The scrubbing brush of a pool robot needs a core that also carries the drive from one side of the machine to the other.

- Length between the end plugs' flanges: 266 mm.
- A soft finned sleeve with a 43 mm bore is wrapped round it. Along each edge of the sleeve runs a bead, and the two beads lie 30 degrees apart. Each has a neck 1.9 mm wide and a foot 3.1 mm wide, and reaches 2.55 mm in from the bore. Owners snap them in and out by hand.
- A plug goes about 20 mm into each end and must pass on up to 2.3 N m without turning. The plugs will be shaped to suit.
- One end also houses a clutch: keep a clear bore of at least 34 mm.
- It runs flooded, in chlorinated water.
- Make 60,000 a year.

Everything asked of this core runs along its length, so one constant section can do it all. I extrude it in PVC, which stands pool water, and saw it to 266 mm. No end needs machining.

The tube is 43 mm outside with a wall of 2 mm. The sleeve's beads need grooves 2.6 mm deep, more than the wall, so I thicken it inward at each groove with a key 2 mm high and 5.6 mm wide. The same keys drive the plugs. Twelve of them, 30 degrees apart, suit the beads and let the sleeve go on at any of twelve places.

Each groove is 2 mm wide at its mouth and 3.2 mm at its foot, so a bead snaps in and stays. Under it 1.4 mm of PVC is left. At 2.3 N m the shear there is 2,300 / (2 x 1,134 x 1.4), about 0.7 MPa. The bore between the keys' tips is 35 mm, which leaves room for the clutch.

The part in build123d (millimetres):

```python
"""Brush tube."""

import math
from build123d import *

BRUSH_HALF = 133
TUBE_R, TUBE_WALL, TUBE_KEY, TUBE_KEY_W, TUBE_KEYS = 21.5, 2, 2, 5.6, 12
DOVETAIL = 2, 3.2, 2.6  # mouth, foot and depth of the groove in each key


def outline(corners, inset=0.0):
    """A closed outline through corners (u, v) or (u, v, radius), moved in by inset."""
    spots = [Vector(c[0], c[1]) for c in corners]
    turn = math.copysign(1, sum(a.cross(b).Z for a, b in zip(spots, spots[1:] + spots[:1])))
    ends = []
    for k, corner in enumerate(corners):
        come, go = (spots[k] - spots[k - 1]).normalized(), (spots[(k + 1) % len(spots)] - spots[k]).normalized()
        left, bend = Vector(-come.Y - go.Y, come.X + go.X), math.copysign(1, come.cross(go).Z)
        at = spots[k] + left * (turn * inset / (1 + come.dot(go)))
        if len(corner) < 3 or not corner[2]:
            ends.append((at,))
            continue
        r, half = max(corner[2] - inset * turn * bend, 0.3), math.acos(come.dot(go)) / 2
        ends.append((at - come * r * math.tan(half), at + (go - come).normalized() * r * (1 / math.cos(half) - 1), at + go * r * math.tan(half)))
    edges = []
    for here, there in zip(ends, ends[1:] + ends[:1]):
        edges += [Edge.make_three_point_arc(*here)] if len(here) == 3 else []
        edges.append(Edge.make_line(here[-1], there[0]))
    return Wire(edges)


def oblong(w, h, r=0, at=(0, 0)):
    return [(at[0] + a * w / 2, at[1] + b * h / 2, r) for a, b in ((1, -1), (1, 1), (-1, 1), (-1, -1))]


def spanning(u0, u1, v0, v1, r=0):
    return oblong(abs(u1 - u0), abs(v1 - v0), r, ((u0 + u1) / 2, (v0 + v1) / 2))


def dovetail(play=0.0):
    """The groove in a key of the tube, along +x; less play, the bead of the sleeve that fits it."""
    mouth, foot, depth = DOVETAIL
    half = [(TUBE_R + 0.6, mouth / 2 - play), (TUBE_R - 1, mouth / 2 - play), (TUBE_R - 1.6, foot / 2 - play), (TUBE_R - depth + play, foot / 2 - play)]
    return [*half, *[(u, -v) for u, v in half[::-1]]]


def tube_key():
    bore = TUBE_R - TUBE_WALL
    return spanning(bore - TUBE_KEY, bore + 0.5, -TUBE_KEY_W / 2, TUBE_KEY_W / 2)


with BuildPart() as tube:
    with BuildSketch():
        Circle(TUBE_R)
        Circle(TUBE_R - TUBE_WALL, mode=Mode.SUBTRACT)
        add([Face(outline(tube_key())).moved(Rot(Z=k * 360 / TUBE_KEYS)) for k in range(TUBE_KEYS)])  # keys that carry the torque
        add([Face(outline(dovetail())).moved(Rot(Z=k * 360 / TUBE_KEYS)) for k in range(TUBE_KEYS)], mode=Mode.SUBTRACT)
    extrude(amount=BRUSH_HALF, both=True)

result = tube.part
```
